Design the piece that joins a gearmotor to a worm reducer, inside a dry housing. The motor's shaft plugs straight into the worm with no coupling between, so the two must be in line.

Datum: the reducer's flange face, z toward the motor.
- Reducer: flange 42 x 42 mm, pilot 22 mm across and 2 mm high, M4 threads on a 33 mm square. The worm's socket is 16 mm deep from the flange face.
- Motor: 36 mm across, pilot 22 x 2 mm, four M3 threads 7 mm deep on a 30 mm circle, one toward the middle of each side of the flange. Its 8 mm D shaft stands 24 mm out of its face.

Torque is 0.5 N m, and the motor, about 270 g, hangs freely from this piece. Quantity: 600 a year.

Alignment decides the shape. Both pilots are 22 mm, so one straight bore of 22.04 mm through the block takes both, and they share an axis without a second set-up.

The block is 42 mm square, like the flange, and 10 mm long. That leaves 14 mm of motor shaft in the worm and 2 mm free at the end of its socket. The M3 screws go in from the reducer's side, with their heads sunk 5 mm deep in 6 mm counterbores over a 5 mm web. So the motor is fitted first, and the flange then closes over the heads. The M4 screws enter from the motor's side; at 23.3 mm from the axis their 7 mm heads clear the motor by 1.8 mm.

Loads are small: 0.5 N m is 8 N on each M3 screw. Aluminium 6061 is milled and drilled from the reducer's side, then faced to length. At 600 a year a casting would still need the same bore and holes.

The model, in build123d:

```python
"""Motor bell. Joins the gearmotor to the reducer, and takes the pilot of each; z points to the motor."""

import math
from build123d import *

CLEARANCE = {2: 2.4, 3: 3.4, 4: 4.5, 5: 5.5, 6: 6.6, 8: 9}  # ISO 273, medium
LOW = (Align.CENTER, Align.CENTER, Align.MIN)
CASE_W = 42
PILOT_D = 22
BELL_L = 10
BELL_WEB = 5
BELL_PITCH = 33
MOTOR_PCD = 30


def polar(r, angle, x=0.0, y=0.0):
    return x + r * math.cos(math.radians(angle)), y + r * math.sin(math.radians(angle))


def drilled(d, depth, *places):
    """Blind holes down the -z of each place."""
    for place in places:
        add(place * Solid.make_cylinder(d / 2, depth, Plane((0, 0, -depth))), mode=Mode.SUBTRACT)


OVER = Rot(180, 0, 0)
BELL_SCREWS = [polar(MOTOR_PCD / 2, 90 * k) for k in range(4)]
BELL_HOLES = [(i * BELL_PITCH / 2, j * BELL_PITCH / 2) for i in (-1, 1) for j in (-1, 1)]
BELL_PILOT = PILOT_D + 0.04

with BuildPart() as bell:
    Box(CASE_W, CASE_W, BELL_L, align=LOW)
    Hole(BELL_PILOT / 2)
    chamfer(bell.edges().filter_by(GeomType.CIRCLE), 0.3)
    drilled(CLEARANCE[4], BELL_L, *(Pos(x, y, BELL_L) for x, y in BELL_HOLES))
    drilled(CLEARANCE[3], BELL_L, *(Pos(x, y, BELL_L) for x, y in BELL_SCREWS))
    drilled(6, BELL_L - BELL_WEB, *(Pos(x, y, 0) * OVER for x, y in BELL_SCREWS))

result = bell.part
```
